On a diesel generator set, a stand has to carry the 16 kg air cleaner on the engine's flywheel housing. The housing offers a level pad, 142 mm along the crankshaft by 150 mm across, with four M10 holes at 80 × 70 mm; the cleaner's feet have the same pattern facing down, 220 mm above the pad and 150 mm further outboard, and the cleaner is fitted after the stand. Two pairs of 6 mm gussets, in planes across the crankshaft 124 mm apart, will stiffen the stand, whose first natural frequency should fall between the engine's 30 Hz shaft speed and its 90 Hz firing; 300 are needed a year.

The two bolt patterns are offset upward and sideways, so I join them with one strip of 6 mm mild steel, laser cut and folded twice into a Z. The lower flange runs inboard over the pad and the upper one outboard under the feet. Neither covers the other, so the lower bolts go in from above and the upper ones from below.

The web stands halfway between the patterns. The cleaner's 157 N then acts 75 mm from it and bends it with 157 × 75 / (142 × 6² / 6) = 14 MPa. Strength is therefore easy, and stiffness decides. With the gussets I estimate a first mode of 55 Hz, still to be measured.

The strip is as wide as the pad, 142 mm. That leaves 31 mm between the holes' centres and each end, where the gussets stand clear of the bolt heads. Bends have an 8 mm inside radius.

The model, in build123d:

```python
"""Cleaner bracket.

x runs along the crankshaft from the flywheel housing's rear face, y across it from its axis (outboard is -y), and z up from the pad, whose middle is at (75, -110, 0).
"""

from build123d import *

CLEAR = {4: 4.5, 5: 5.5, 6: 6.6, 8: 9, 10: 11, 12: 13.5, 16: 17.5}
SKID_T, SKID_R = 6, 8
SHEET = 2
TURBO_Y = -260
TURBO_Z = 720
CLEANER_BOLT_X = (35, 115)
CLEANER_BASE = 200
CLEANER_PAD_Z, CLEANER_PAD_Y, CLEANER_BOLT_SPAN, CLEANER_BRACKET_X, CLEANER_BRACKET_Y = 300, -110, 70, (4, 146), -188
CLEANER_RISE = TURBO_Z - CLEANER_BASE - CLEANER_PAD_Z
ADD = Mode.ADD
CUT = Mode.SUBTRACT
ALONG = {"X": (1, 0, 0), "Y": (0, 1, 0), "Z": (0, 0, 1)}
SIDES = (-1, 1)


def across(axis, at):
    return {"X": Plane.YZ.offset(at), "Y": Plane.XZ.offset(-at), "Z": Plane.XY.offset(at)}[axis]


def push(sketch, axis, start, end, mode=ADD):
    """Extrudes a section along an axis."""
    extrude(across(axis, min(start, end)) * sketch, amount=abs(end - start), dir=ALONG[axis], mode=mode)


def boss(axis, start, end, diameter, places=((0, 0),), bore=0, mode=ADD):
    with BuildSketch(mode=Mode.PRIVATE) as sketch:
        with Locations(*places):
            Circle(diameter / 2)
            if bore:
                Circle(bore / 2, mode=CUT)
    push(sketch.sketch, axis, start, end, mode)


def holes(axis, start, end, diameter, places=((0, 0),)):
    boss(axis, start, end, diameter, places, mode=CUT)


def fold(axis, start, end, points, t=SHEET, r=None):
    """Folded sheet: the points follow one face, the metal lies t to their left, and bends have the inside radius r."""
    r, face = r or t, [Vector(p) for p in points]
    ways = [(b - a).normalized() for a, b in zip(face, face[1:])]
    lefts = [Vector(-w.Y, w.X) for w in ways]
    back = [p + (m + n) * (t / (1 + m.dot(n))) for p, m, n in zip(face, [lefts[0], *lefts], [*lefts, lefts[-1]])]
    with BuildSketch(mode=Mode.PRIVATE) as section:
        Polygon(*[(p.X, p.Y) for p in face + back[::-1]], align=None)
        for k in range(1, len(face) - 1):
            outer, inner = (face[k], back[k]) if ways[k - 1].cross(ways[k]).Z > 0 else (back[k], face[k])
            fillet(section.vertices().sort_by_distance(inner)[0], r)
            fillet(section.vertices().sort_by_distance(outer)[0], r + t)
    push(section.sketch, axis, start, end)


CLEANER_HOLES = [(x, CLEANER_PAD_Y + k * CLEANER_BOLT_SPAN / 2) for x in CLEANER_BOLT_X for k in SIDES]

high = CLEANER_RISE
with BuildPart() as bracket:
    fold("X", *CLEANER_BRACKET_X, [(TURBO_Y - 75, high - SKID_T), (CLEANER_BRACKET_Y, high - SKID_T), (CLEANER_BRACKET_Y, 0), (CLEANER_PAD_Y + 75, 0)], SKID_T, SKID_R)
    holes("Z", 0, SKID_T, CLEAR[10], CLEANER_HOLES)
    holes("Z", high - SKID_T, high, CLEAR[10], [(x, y - CLEANER_PAD_Y + TURBO_Y) for x, y in CLEANER_HOLES])

result = bracket.part
```
